- Sets the preload of two output bearings, and also has to lock three planet pins against turning and backing out.
- Datum: main axis and the carrier's rear face, which is flat from 21.6 to 39.4 mm across.
- The rear bearing's inner ring, bore 40, stands about 1 mm behind that face. The step differs from unit to unit and is measured at assembly.
- A flat retainer clamps against ring and shim together. Its 20.96 mm spigot passes through the middle.
- Six M3 screws pass on a 33 circle, 30 degrees either side of each pin.
- Pins: 7.2 mm, at radius 15.335, 120 degrees apart, 0.8 mm proud. Each has a flat 2.4 mm from its own axis, facing the main axis and 1 mm long.
- 1,500 a year, each fitted to its own unit.

The thickness is the working dimension, nominally 1 mm, and it is ground to the step measured on each unit. Spring steel strip stays flat and takes that grinding. The outline is laser-cut: at 1,500 a year a die for this shape is hard to justify.

The ring is 39 mm outside, so it stays clear of the bearing's bore, and 21.4 inside, which clears the spigot. Six 3.4 mm holes pass the screws.

Three notches, 8 mm wide and open to the rim, take the pin ends. Each floor lies 0.15 mm from the pin's flat, so the pin cannot turn. The steel inside the notch overlaps the step of the flat by about 1 mm and stops the pin from backing out. A web of 2.1 mm remains between notch and bore and holds the three lobes together.

The model, in CadQuery:

```python
"""Preload shim."""

import math
import cadquery as cq

CLEARANCE = {3: 3.4, 4: 4.5, 5: 5.5}  # ISO 273, medium
MODULE = 0.5
HELIX = 12
SUN_TEETH, PLANET_TEETH, PLANETS = 24, 36, 3
FACE_MODULE = MODULE / math.cos(math.radians(HELIX))
SUN_D, PLANET_D = (teeth * FACE_MODULE for teeth in (SUN_TEETH, PLANET_TEETH))
ORBIT_R = (SUN_D + PLANET_D) / 2
DOWEL_ANGLE = 180
PIN_FLAT = 2.4
PLANET_ANGLES = [DOWEL_ANGLE + 360 / PLANETS * k for k in range(PLANETS)]
RETAINER_SCREW = 3
RETAINER_SCREWS = 6
RETAINER_CIRCLE = 33
RETAINER_ANGLES = [PLANET_ANGLES[0] + 360 / RETAINER_SCREWS * (k + 0.5) for k in range(RETAINER_SCREWS)]
SHIM_T = 1
SHIM_OD, SHIM_ID, NOTCH_W, NOTCH_PLAY = 39, 21.4, 8, 0.15  # sets the carrier bearings' preload
NOTCH_FLOOR = ORBIT_R - PIN_FLAT - NOTCH_PLAY

shim = (
    cq.Workplane("XY")
    .circle(SHIM_OD / 2)
    .circle(SHIM_ID / 2)
    .polarArray(RETAINER_CIRCLE / 2, RETAINER_ANGLES[0], 360, RETAINER_SCREWS)
    .circle(CLEARANCE[RETAINER_SCREW] / 2)
    .extrude(SHIM_T)
)

# The notches keep the planet pins in, and from turning
notches = (
    cq.Workplane("XY")
    .polarArray(NOTCH_FLOOR, PLANET_ANGLES[0], 360, PLANETS)
    .rect(SHIM_OD / 2, NOTCH_W, centered=(False, True))
    .extrude(SHIM_T)
)

result = shim.cut(notches)
```
